Guides a drawer's spring catch on the back of the drawer front. 18,000 a year.

Datum: the front's back surface, its middle and its top edge (right and down positive).
- Bolt: 4 mm thick, 0.25 mm off the surface, 214 to 272 mm right, 43 to 56 mm down. Its nose leaves to the right, 45 to 56 mm down. The bolt moves 5 mm left and must stop at its right-hand place.
- Spring: 4 mm across, from 207 to 225 mm right, partly inside the bolt; 2.9 to 5.7 N.
- The bolt is fitted 13 mm higher and then lowered; afterwards it must not rise.
- Rivets: 3.2 mm, 20 mm down, at 212 and 248 mm.
- A tray tab covers the surface from 257 mm right, down to 29 mm.
- In the four shallow drawers, a foam tray begins 15 mm behind the surface. The two deep drawers have none, and loose contents can reach the front.
- A tug on the shut drawer presses the bolt backwards; the tray's edge backs it up after 0.5 mm.

The bolt needs a smooth channel that runs without grease, and 18,000 a year pay for a mould, so this is a PA6 injection moulding.

It is a box with its open face on the drawer front. Walls are 2 mm throughout. The hollow is 4.5 mm deep and leaves the bolt 0.25 mm of play on each side. Its left wall seats the spring. Its right wall stops the bolt and has an opening for the nose only. The upper wall keeps the bolt from rising once the housing is on. At 6.5 mm deep, it stays well clear of the foam trays. In the deep drawers, loose contents can knock against it; its closed back keeps them off the bolt and the spring.

A 2 mm flange runs up to the two rivets, with 3.55 mm holes. Its upper part ends at 255 mm, short of the tray's tab; lower down it runs on to 274 mm and covers the bolt's way in.

The mould parts at the open face. The sides have 1° of draft outside and 0.6° inside, with no undercuts.

CAD program (CadQuery, mm):

```python
"""Catch housing. It lies on the back of the front at z = 0, x and y as on the front."""

import cadquery as cq

RIVET_DROP = 20
CATCH_RIVETS = (212, 248)
PULL_HOLE = 3.3
BOLT_X = (214, 272)
BOLT_DROP = (43, 56)
BOLT_T = 4
NOSE_H = 11
BOLT_LIFT = 13
NOSE_DROP, WAY_IN_DROP = (BOLT_DROP[1] - NOSE_H, BOLT_DROP[1]), BOLT_DROP[0] - BOLT_LIFT - 1
CASE_T = 2
PLAY = 0.25
SPRING_L = 18
SPRING_SEAT = 11
SPRING_X = BOLT_X[0] + SPRING_SEAT - SPRING_L


def catch_room():
    """The hollow that bolt and spring run in, open to the right for the nose."""
    top = BOLT_DROP[1] + PLAY
    return (
        cq.Workplane("XY")
        .polyline([
            (SPRING_X, BOLT_DROP[0] - PLAY),
            (BOLT_X[1], BOLT_DROP[0] - PLAY),
            (BOLT_X[1], NOSE_DROP[0] - PLAY),
            (BOLT_X[1] + 2 * CASE_T, NOSE_DROP[0] - PLAY),
            (BOLT_X[1] + 2 * CASE_T, top),
            (SPRING_X, top),
        ])
        .close()
        .extrude(BOLT_T + 2 * PLAY, taper=0.6)
    )


x, y = (SPRING_X - CASE_T, BOLT_X[1] + CASE_T), (BOLT_DROP[0] - PLAY - CASE_T, BOLT_DROP[1] + PLAY + CASE_T)

shell = (
    cq.Sketch()
    .push([(sum(x) / 2, sum(y) / 2)])
    .rect(x[1] - x[0], y[1] - y[0])
    .reset()
    .vertices(">Y")
    .fillet(CASE_T)
    .reset()
)
housing = cq.Workplane("XY").placeSketch(shell).extrude(BOLT_T + 2 * PLAY + CASE_T, taper=1)

flange_end = CATCH_RIVETS[1] + 7  # it ends short of the tray's tab
flange = (
    cq.Workplane("XY")
    .polyline([
        (x[0], RIVET_DROP - 7),
        (flange_end, RIVET_DROP - 7),
        (flange_end, WAY_IN_DROP + 1),
        (x[1], WAY_IN_DROP + 1),
        (x[1], y[0] + CASE_T),
        (x[0], y[0] + CASE_T),
    ])
    .close()
    .extrude(CASE_T)
    .edges("|Z and <Y")
    .fillet(CASE_T)
)
rivet_holes = (
    cq.Workplane("XY")
    .pushPoints([(at, RIVET_DROP) for at in CATCH_RIVETS])
    .circle((PULL_HOLE + PLAY) / 2)
    .extrude(CASE_T)
)

result = housing.union(flange.cut(rivet_holes)).cut(catch_room())
```
